- Turns on the base of a hand-posed desk robot and carries its shoulder and balancer.
- Datum: turning axis; x forward, y left, z from the base's underside.
- Base: top at z = 24 under a 0.5 mm washer; bore 16 mm, 10 mm long. Stop groove radii 14.2 to 20, 2 mm deep, 4.5° draft, closed by an 8° web at the front; travel ±170°.
- Below the bore: 0.5 mm washer, 1.5 mm keyed washer (7.2 mm hole, 6.2 across flats), spring 7.7 mm long as fitted, then a cap held by an M3 × 6 screw.
- Shoulder foot at z = 37.5: M3 threads at (15.5, −6.5) and (14.5, 9.5); locating hole (12.6, 16.2) and slot (11.9, −8.6), 2.5 mm wide.
- Balancer cradle: seat centre (−29, −18, 40.8), leaning back 15°; its sole is a shallow V, sloping 1.5° down to the middle from front and rear; M3 screw 3 mm right of it, 2.4 mm peg 4.5 mm left.
- Imitation motor, 17 mm square, on top at (−11.3, 9.8), turned 49°.
- Imitation wires: two bundles of four, about 3 mm across, glued into sockets from above at (3.4, 13) and (3, −12.6), mouths at z = 34.5.
- Worst load: 15 N m, turning against the stop or tilting.
- 3,000 a year, indoors.

Spigot, stop lug, deck and a curved tail for the cradle all belong to one stiff piece, so I cast them together in zinc.

The spigot is cast with 0.3 to 0.6 mm of stock and milled to 15.94 mm. Its upper part is cored to about 11 mm, which keeps the wall near 2.5 mm. Under 15 N m of tilt it bends with about 49 MPa. Below the journal it steps down to 6.94 mm with flats 6 mm apart, so the keyed washer turns with it. It ends 20.2 mm below the face, where the cap seats and fixes the spring's length.

The lug is 5.2 mm wide radially, spans 12° and enters the groove by 1.5 mm. At 870 N its flank bears about 115 MPa. It has the groove's 4.5° draft, so the flanks meet flat.

The shoulder's screws go up through wells from below and stay out of sight. Two pegs on the deck set its direction.

The model, in FreeCAD:

```python
"""Turntable."""

import math
import FreeCAD as App
import Part
from FreeCAD import Vector

DRAFT, CORE_DRAFT, CORNER = 1.2, 3, 0.4  # degrees, and degrees of the tail's outside; the radius round the floor of the motor boss's hollow
CAST_WALL = 2.5
ABS_WALL = 1.6
STOCK, LEAD_IN = 0.3, 0.3  # left for the cutter; chamfer of spigots and bores
RUNNING_PLAY, GLUE_PLAY = 0.06, 0.15
PEG_D, PEG_LENGTH = 2.4, 2.2
M3, M3_PITCH = 3, 0.5
M3_CLEAR = 3.4
M3_WELL = 6.4
SPRING_FITTED = 7.7  # 90 N as fitted
FRICTION_T = 0.5
KEYED_T = 1.5
JOURNAL_SHORT = 0.3
PIVOT_D, PIVOT_LENGTH, PIVOT_KEY_D, PIVOT_FLATS, PIVOT_SCREW = 16, 10, 7, 6, 6
SCREW_BOSS = 6.4
BASE_TOP = 24
GROOVE_1, GROOVE_DEPTH, LUG_1, STOP_DRAFT_1 = (14.2, 20), 2, 12, 4.5  # radii and depth of the arc groove, degrees of the lug, draft of both
TABLE_FACE, TABLE_PARTING, TABLE_FLOOR, DECK = BASE_TOP + FRICTION_T, 28.5, 27.5, 37.5
TABLE_SKIN = [(0, TABLE_FACE), (22.3, TABLE_FACE, 0.4), (22.4, 26.2), (23.6, 26.6, 0.4), (23.7, TABLE_PARTING), (23.6, 31, 0.6), (22.5, 32.4, 1), (22.3, DECK), (0, DECK)]
TABLE_WELL, TABLE_STEP, TABLE_BORE_FLOOR = 39.4, 33, 17
SHOULDER_SCREWS, TOWER_D, TOWER_WEB = [(15.5, -6.5), (14.5, 9.5)], 10, 2
SHOULDER_PEGS = [(12.6, 16.2), (11.9, -8.6)]
DOWEL_PLAY = 0.1
GATE_RELIEF = (8, 24, -13, -10)  # under the stub of the shoulder's gate
WIRE_SOCKETS, SOCKET_TOP, SOCKET_DEPTH = [(3.4, 13), (3, -12.6)], 34.5, 6
BALANCER_Y, TRUNNION = -18, (-35, 63)
CRADLE_HALF = 26
CRADLE_LEAN = 15
CRADLE_DRAFT = 1.5
CRADLE_FLOOR = -19.3
CRADLE_SOLE = -23
CRADLE_SCREW, CRADLE_PEG, CRADLE_PEG_DEPTH, CRADLE_THREAD = (0, -3), (0, 4.5), 2.6, 8
TAIL_PLAN = [(-18, 8), (-36, -11, 16), (-36, -26.4, 8), (-23, -26.4, 8), (-11, -16)]
TAIL_SIDE = [(21, TABLE_PARTING), (23.2, TABLE_PARTING), (48, 42), (48, 46), (31, 46), (22.8, DECK - 0.6), (21, DECK - 0.6)]
TAIL_TOP = [(-30, TABLE_FACE), (10, TABLE_FACE), (10, DECK - 0.3), (-5, DECK - 0.3, 9), (-14, 43, 5), (-30, 43)]
TAIL_CORE = [(-23, -1.6, 0.8), (-30, -9.2, 0.8), (-24.2, -11, 1), (-23.6, -22.4, 1), (-16.2, -16.6, 1), (-21.2, -9.6, 6)]
TABLE_PLUG, TABLE_PLUG_Y = (2.5, TABLE_PARTING), 24.6
PLUG_D, PLUG_HOLE = 3, 1.3
MOTOR_1_AT, MOTOR_1_TURN = (-11.3, 9.8), 49
SHOULDER_FACE = -11.5
MOTOR_WIDTH, MOTOR_CORNER = 17, 2.8
MOTOR_KEY = 2.5
MOTOR_FLUTE = 0.7
BUNDLE_HOLE = 3
X, Y, Z = Vector(1, 0, 0), Vector(0, 1, 0), Vector(0, 0, 1)


def outline(corners, inset=0):
    """A closed wire in XY through corners of (u, v, radius), with its sides moved inward by inset."""
    area = sum(a[0] * b[1] - b[0] * a[1] for a, b in zip(corners, corners[1:] + corners[:1]))
    if area < 0:
        corners = corners[::-1]
    points = [Vector(c[0], c[1], 0) for c in corners]
    bends = []
    for i, corner in enumerate(corners):
        before = (points[i] - points[i - 1]).normalize()
        after = (points[(i + 1) % len(points)] - points[i]).normalize()
        turn = before.getAngle(after)
        side = math.copysign(1, before.cross(after).z)
        spot = points[i] + (after - before) * (side * inset / math.sin(turn))
        radius = corner[2] - side * inset if len(corner) > 2 and corner[2] > 0 else 0
        reach = radius * math.tan(turn / 2)
        middle = spot + (after - before).normalize() * (radius / math.cos(turn / 2) - radius)
        bends.append((spot - before * reach, middle, spot + after * reach, radius))
    edges = []
    for i, (start, middle, end, radius) in enumerate(bends):
        edges.append(Part.LineSegment(bends[i - 1][2], start).toShape())
        if radius > 0:
            edges.append(Part.Arc(start, middle, end).toShape())
    return Part.Wire(edges)


def panel(u0, u1, v0, v1, radius=0):
    return [(u0, v0, radius), (u1, v0, radius), (u1, v1, radius), (u0, v1, radius)]


def octagon(width, corner, at=(0, 0), turn=0):
    a, b = width / 2, width / 2 - corner
    c, s = math.cos(math.radians(turn)), math.sin(math.radians(turn))
    corners = [(a, -b), (a, b), (b, a), (-b, a), (-a, b), (-a, -b), (-b, -a), (b, -a)]
    return [(at[0] + u * c - v * s, at[1] + u * s + v * c) for u, v in corners]


def round_end(solid, end, radius):
    return solid.makeFillet(radius, [e for e in solid.Edges if abs(e.CenterOfMass.z - end) < 1e-3])


def prism(start, end, corners, taper=DRAFT, edge=0, neutral=0):
    """An outline extruded along Z. It narrows toward its end by the taper, and has the outline's size at neutral from its start; edge rounds the end."""
    slope = math.tan(math.radians(taper))
    first = outline(corners, -neutral * slope).translated(Z * start)
    last = outline(corners, (abs(end - start) - neutral) * slope).translated(Z * end)
    solid = Part.makeLoft([first, last], True, True)
    return round_end(solid, end, edge) if edge else solid


def cone(d, length, base, way, taper):
    return Part.makeCone(d / 2, d / 2 - length * math.tan(math.radians(taper)), length, base, way)


def discs(start, end, d, spots, taper=DRAFT, edge=0):
    """Round prisms along Z, one at each spot."""
    way = Z * math.copysign(1, end - start)
    solids = [cone(d, abs(end - start), Vector(x, y, start), way, taper) for x, y in spots]
    return [round_end(s, end, edge) for s in solids] if edge else solids


def revolved(profile, centre=(0, 0)):
    """A profile of (radius, height) turned about Z."""
    origin = Vector(centre[0], centre[1], 0)
    face = Part.Face(outline(profile)).rotated(Vector(), X, 90).translated(origin)
    return face.revolve(origin, Z, 360)


JOURNAL_END = FRICTION_T + PIVOT_LENGTH - JOURNAL_SHORT
KEYED_END = 2 * FRICTION_T + PIVOT_LENGTH + KEYED_T
SPIGOT_END = KEYED_END + SPRING_FITTED  # the spigot runs on through a coil spring to its cap


def spigot():
    """A pivot's journal and its end with two flats, along Z from its root."""
    r, key, step, end = (PIVOT_D - RUNNING_PLAY) / 2, (PIVOT_KEY_D - RUNNING_PLAY) / 2, JOURNAL_END, SPIGOT_END
    body = revolved([(0, 0), (r, 0), (r, step), (key, step), (key, end - LEAD_IN), (key - LEAD_IN, end), (0, end)])
    flat = PIVOT_FLATS / 2
    return body.cut([Part.makeBox(2 * r, r - flat, end - step, Vector(-r, y, step)) for y in (-r, flat)])


def spigot_thread():
    """A blind tapped hole, with the tap drill's run-on and point."""
    core, floor = (M3 - M3_PITCH) / 2, PIVOT_SCREW + 2 * M3_PITCH
    profile = [(0, 0), (M3 / 2, 0), (M3 / 2, PIVOT_SCREW), (core, PIVOT_SCREW), (core, floor), (0, floor + 0.6 * core)]
    return revolved([(r, SPIGOT_END - h) for r, h in profile])


SEAT_1 = App.Placement(Vector(0, 0, TABLE_FACE), App.Rotation(X, 180)).toMatrix()
CRADLE_SEAT = App.Placement(Vector(TRUNNION[0], BALANCER_Y, TRUNNION[1]), App.Rotation(Y, -CRADLE_LEAN)).toMatrix()


def motor_key(less=0):
    """The boss that a dummy motor's hollow sits on."""
    by = ABS_WALL + GLUE_PLAY + less
    return octagon(MOTOR_WIDTH - 2 * by, max(MOTOR_CORNER - 0.58 * by + 1.2 * MOTOR_FLUTE, 0.8), MOTOR_1_AT, MOTOR_1_TURN)


def cradle_sole(half, top):
    """The foot of the cradle and its seat on the turntable, seen along Y."""
    edge = CRADLE_SOLE + half * math.tan(math.radians(CRADLE_DRAFT))
    return outline([(0, CRADLE_SOLE), (half, edge), (half, top), (-half, top), (-half, edge)])


# tail
core = prism(TAIL_TOP[-1][1], TABLE_PARTING, TAIL_CORE, 2)
core = core.common(revolved([(r, z + CAST_WALL + 0.3) for r, z in TAIL_SIDE]))
tail = prism(TABLE_PARTING, TAIL_TOP[-1][1] + 1, TAIL_PLAN, CORE_DRAFT)
tail = tail.common(revolved(TAIL_SIDE))
top = Part.Face(outline(TAIL_TOP)).rotated(Vector(), Vector(1, 1, 1), 120).translated(X * -40)
tail = tail.common(top.extrude(X * 40))
sole = Part.Face(cradle_sole(CRADLE_HALF, 0)).rotated(Vector(), X, 90).translated(Y * -CRADLE_HALF)
tail = tail.cut(sole.extrude(Y * (2 * CRADLE_HALF)).transformed(CRADLE_SEAT))
tail = tail.cut(core)

# well, with the towers left standing in it
well = discs(DECK, TABLE_FLOOR, TABLE_WELL, [(0, 0)], 2, 1)[0]
well = well.fuse(prism(DECK, TABLE_STEP, panel(-13, 30, -30, SHOULDER_FACE, 2), 2)).removeSplitter()
towers = discs(TABLE_FLOOR, DECK, TOWER_D + 0.6, SHOULDER_SCREWS, 2)
towers += discs(TABLE_FLOOR, DECK, PEG_D + 3.2, SHOULDER_PEGS, 2)
towers += discs(TABLE_FLOOR, SOCKET_TOP, SCREW_BOSS, WIRE_SOCKETS, 2)
towers.append(prism(TABLE_FLOOR, DECK, octagon(MOTOR_WIDTH - 1, MOTOR_CORNER, MOTOR_1_AT, MOTOR_1_TURN), 2))
for tower in towers:
    well = well.cut(tower)

part = revolved(TABLE_SKIN).fuse(tail).removeSplitter()
part = part.cut(well)

# motor boss, plug, stop lug, spigot and pegs
part = part.fuse(prism(DECK, DECK + MOTOR_KEY, motor_key(0.05), 2))
part = part.fuse(cone(PLUG_D + 0.4, 2.6, Vector(TABLE_PLUG[0], TABLE_PLUG_Y - 2.6, TABLE_PLUG[1]), Y, 3))

# The lug reaches past the mouth of the arc groove. It has its nominal size there, and the groove's draft, so that their flanks meet flat.
lug_end = BASE_TOP - (GROOVE_DEPTH - 0.5)
slope = math.tan(math.radians(STOP_DRAFT_1))
inner, outer = GROOVE_1[0] + 0.3, GROOVE_1[1] - 0.3
wide, narrow = (TABLE_FACE - BASE_TOP) * slope, (BASE_TOP - lug_end) * slope
ring = revolved([(inner - wide, TABLE_FACE), (outer + wide, TABLE_FACE), (outer - narrow, lug_end), (inner + narrow, lug_end)])
spread = 30 * math.tan(math.radians(LUG_1 / 2))
wedge = prism(TABLE_FACE, lug_end, [(0, 0), (-30, spread), (-30, -spread)], STOP_DRAFT_1, neutral=TABLE_FACE - BASE_TOP)
part = part.fuse(ring.common(wedge))

part = part.fuse(spigot().transformed(SEAT_1))
part = part.fuse(discs(DECK, DECK + PEG_LENGTH, PEG_D, SHOULDER_PEGS, edge=0.5))
part = part.removeSplitter()

# pockets and holes
pockets = [prism(DECK, DECK - STOCK, panel(*GATE_RELIEF))]
pockets.append(prism(DECK + MOTOR_KEY, TABLE_FLOOR, motor_key(1.6), 1.5, CORNER))
pockets.append(cone(PLUG_HOLE, 0.7, Vector(TABLE_PLUG[0], TABLE_PLUG_Y, TABLE_PLUG[1]), Y * -1, 5))
pockets += discs(DECK, TABLE_BORE_FLOOR, PIVOT_D - 4.2, [(0, 0)], 1.5, 1)
pockets += discs(TABLE_FACE, DECK - TOWER_WEB, M3_WELL + 0.4, SHOULDER_SCREWS)
pockets += discs(DECK - TOWER_WEB, DECK, M3_CLEAR + 0.2, SHOULDER_SCREWS)
pockets += discs(SOCKET_TOP, SOCKET_TOP - SOCKET_DEPTH, BUNDLE_HOLE + 0.2, WIRE_SOCKETS, 2)
pockets.append(spigot_thread().transformed(SEAT_1))

thread_end = CRADLE_SOLE - CRADLE_THREAD
screw = Part.makeCylinder(M3 / 2, CRADLE_FLOOR - thread_end, Vector(CRADLE_SCREW[0], CRADLE_SCREW[1], thread_end))
pockets.append(screw.transformed(CRADLE_SEAT))
r, floor = (PEG_D + DOWEL_PLAY) / 2, CRADLE_SOLE - CRADLE_PEG_DEPTH
peg = revolved([(0, CRADLE_FLOOR), (r, CRADLE_FLOOR), (r, floor), (0, floor - 0.6 * r)], CRADLE_PEG)
pockets.append(peg.transformed(CRADLE_SEAT))
for pocket in pockets:
    part = part.cut(pocket)

result = part.removeSplitter()
Part.show(result)
```
